The handle of our car charging connector consists of two side shells that leave its back open. This part closes the opening, flush with their skin, and offers a place for a 28 x 24 mm label.

Measure x rearward from the connector's front rim, y from its axis toward the back; the shells meet at z = 0. The opening starts at x = 40. Its edge runs at y = 20.5 to x = 86, then follows the falling grip to (180, -18) and turns out to the skin. The barrel's skin is at y = 27. Along most of the edge the shells carry a lip 1.2 mm thick and 1.5 high, 1.3 below the skin.

Two of the shells' 2.9 mm screws, parallel to z, cross 3.0 mm gaps between bosses at (72, 13) and (169, -19). The shells are in place before this part goes on.

It sees a hand's grip, rain and -30 to 50 °C. Yearly need: 30,000.

Screws of its own would put holes in the back of the handle, so I let the cover share two that already join the shells. A lug reaches down to each. At the screw it is about 2.95 mm thick, with a 3.2 mm hole, and toward its root it grows just past the 3.0 mm gap, so the closed bosses nip it.

Both lugs lean 15° the same way. The cover therefore slides in along one straight line, and the lugs leave the mould along that line too; a slide forms each hole. The material is flame-retardant polycarbonate, tough in the cold.

The wall is 2.5 mm. At the edge only its outer 1.2 mm continues, over the shells' lip, so rain meets a step instead of an open joint. The lip ends near x = 167, though: round the tail the full walls only butt, with a gap of 0.1 mm. Some water can enter there, and a 2 mm drain at the shells' low end lets it out.

The label recess has a flat floor under the curved skin, about 1.1 mm deep in the middle and 0.3 at its long sides. That keeps the label's edges away from the palm and leaves some 1.3 mm of wall beneath.

The mould opens along the lugs' line, 15° off y. A rear wall along y, 1.26 mm deep, would hook the steel by 1.26 x tan 15° = 0.34 mm. The recess's rear wall therefore leans 20° rearward, which gives it 5° of draft and moves its top edge back about 0.5 mm. The front wall stays along y, where the steel moves away from it; the long walls run with the pull and are only some 0.3 mm deep. A recess exactly as large as the label would leave it no play, so the floor is 29 x 25 mm with 1.5 mm corners, for 0.5 mm of play all round.

The model, in CadQuery:

```python
"""Handle cover."""

import cadquery as cq
from math import comb, cos, degrees, pi, radians, sin

NOSE_END = 40
SHELL, LAP, LAP_H, LAP_END = 2.5, 1.2, 1.5, 78  # the seams are lapped, LAP under the skin
FRONT = NOSE_END + 0.1
BARREL_ROWS = [(FRONT, 0, 27, 31.5, 31), (66, 0, 27, 31.5, 31), (84, 0, 27.5, 32, 31), (90, 1, 27, 30, 25),
               (91, 6, 14, 13, 11)]  # control rows: x, middle, back, belly, half width
GRIP_END = 120
GRIP_ROWS = [(-12, 17, 19, 16), (14, 22, 18, 17.5), (41, 20, 18, 17), (67, 19, 19, 17), (94, 17.5, 19, 17),
             (GRIP_END, 13.5, 13.5, 13.5)]  # control rows: along the spine, back, belly, half width
SPINE_AT, SPINE_FALL, SPINE_R = (88, 6), 11, 240
FINGER_START, FINGER_PITCH, FINGER_RISE, FINGERS = 24, 24, 3.5, 3
COVER_EDGE, COVER_END = 20.5, 100
COVER_LEAN = 15
LUG_HALF = 1.5
LABEL_X, LABEL_SIZE, LABEL_PLAY = 57, (28, 24), 0.5


def spine(s, up=0):
    """The place s along the grip: x along it, y toward its back."""
    a, b = radians(SPINE_FALL), radians(SPINE_FALL) + s / SPINE_R
    at = (SPINE_AT[0] + SPINE_R * (sin(b) - sin(a)), SPINE_AT[1] + SPINE_R * (cos(b) - cos(a)), 0)
    return cq.Location(at, (0, 0, 1), -degrees(b)) * cq.Location((0, up, 0))


def xy(place):
    return place.toTuple()[0][:2]


def arch(plane, back, belly, half, full):
    """Half a section, leaning in from the parting for draft; full = 2 is an ellipse at the back."""
    points = []
    for k in range(13):
        a, (high, n) = pi * k / 12, (back, full) if k < 6 else (belly, 2)
        r = (abs(cos(a) / high) ** n + abs(sin(a) / half) ** n) ** (-1 / n)
        points.append((r * cos(a) * (1 - 0.025 * r * sin(a) / high), r * sin(a) - 0.4))
    ends = [(-0.025 * back * pi / 12, back * pi / 12), (-0.025 * belly * pi / 12, -belly * pi / 12)]
    return (
        cq.Workplane(plane)
        .spline(points, tangents=ends, parameters=list(range(13)), scale=False)
        .close()
        .val()
    )


def blend(rows, count):
    """Rows at even steps on the Bezier curve of these control rows."""
    n = len(rows) - 1
    return [[sum(comb(n, i) * t ** i * (1 - t) ** (n - i) * v for i, v in enumerate(column)) for column in zip(*rows)]
            for t in (k / (count - 1) for k in range(count))]


def handle_form(inset):
    """Barrel and grip on the +z side of the parting, this far inside their skin."""
    barrel = [(x - inset * fore, middle, *(v - inset * side for v in sizes))
              for (x, middle, *sizes), fore, side in zip(BARREL_ROWS, (0.4, 0, 0.3, 1, 1), (1, 1, 1, 1, 0.6))]
    grip = [(s - inset * k / 5, *(v - inset for v in sizes)) for k, (s, *sizes) in enumerate(GRIP_ROWS)]

    barrel_wires = [arch(cq.Plane.named("YZ", (x, middle, 0)), *sizes, 3.2)
                    for x, middle, *sizes in blend(barrel, 18)]
    grip_wires = []
    for s, back, belly, half in blend(grip, 34):
        fingers = min(max((s - FINGER_START) / FINGER_PITCH, 0), FINGERS)
        tilt = cq.Location((0, 0, 0), (0, 1, 0), -s / GRIP_END)
        plane = cq.Plane(spine(s) * tilt * cq.Location(cq.Plane.named("YZ")))
        grip_wires.append(arch(plane, back, belly + FINGER_RISE * sin(pi * fingers) ** 2, half, 2.4))

    upper = cq.Workplane("XY").box(600, 600, 100, centered=(True, True, False))
    return (
        cq.Workplane(obj=cq.Solid.makeLoft(barrel_wires))
        .union(cq.Workplane(obj=cq.Solid.makeLoft(grip_wires)))
        .intersect(upper)
    )


def cover_field(gap=0):
    """All that lies on the cover's side of its seam."""
    seam = [(30, COVER_EDGE + gap), (86, COVER_EDGE + gap)]
    edge = [xy(spine(s - gap / 2, up + gap)) for s, up in ((6, 13), (36, 13), (64, 13), (COVER_END - 8, 12.5))]
    return (
        cq.Workplane("XY")
        .spline(edge)
        .polyline([xy(spine(COVER_END + 8 - gap / 2, 22 + gap)), (240, 120), (30, 120), *seam], includeCurrent=True)
        .close()
        .extrude(60, both=True)
    )


LUG_SCREWS = [(72, 13), xy(spine(84, 6))]


def cover_lap(play=0):
    """The inner half of the shells' wall, which reaches under the cover's edge."""
    beyond = (
        cq.Workplane("YZ")
        .rect(600, 600)
        .extrude(300)
        .rotate((0, 0, 0), (0, 0, 1), -COVER_LEAN)
        .translate((*xy(spine(LAP_END + play, 13)), 0))
    )
    return handle_form(LAP + 0.1 - play).cut(cover_field(LAP_H + play)).cut(beyond)


lug = (
    cq.Workplane("XZ")
    .workplane(offset=-20)
    .rect(8, 2 * LUG_HALF + 0.38)
    .extrude(24, taper=0.6)
    .rotate((0, 0, 0), (0, 0, 1), -COVER_LEAN)
)
lugs = (
    lug.translate((*LUG_SCREWS[0], 0))
    .union(lug.translate((*LUG_SCREWS[1], 0)))
    .cut(cq.Workplane("XY").pushPoints(LUG_SCREWS).circle(3.2 / 2).extrude(2, both=True))
    .intersect(handle_form(SHELL / 2))
)

# the recess's rear wall leans 20 degrees rearward, to leave the mould along the lugs' line
half_x, half_z = [size / 2 + LABEL_PLAY for size in LABEL_SIZE]
label = (
    cq.Workplane("XY", origin=(LABEL_X, BARREL_ROWS[0][2] - 1.1, -half_z))
    .polyline([(-half_x, 0), (half_x, 0), (half_x + 1.1, 3), (-half_x, 3)])
    .close()
    .extrude(2 * half_z)
    .edges("not(|X or |Z)")
    .fillet(1.5)
)

cover = (
    handle_form(0)
    .cut(handle_form(SHELL))
    .intersect(cover_field(0.1))
    .cut(cover_lap(0.1))
    .union(lugs)
    .cut(label)
    .mirror("XY", union=True)
)

result = cover
```
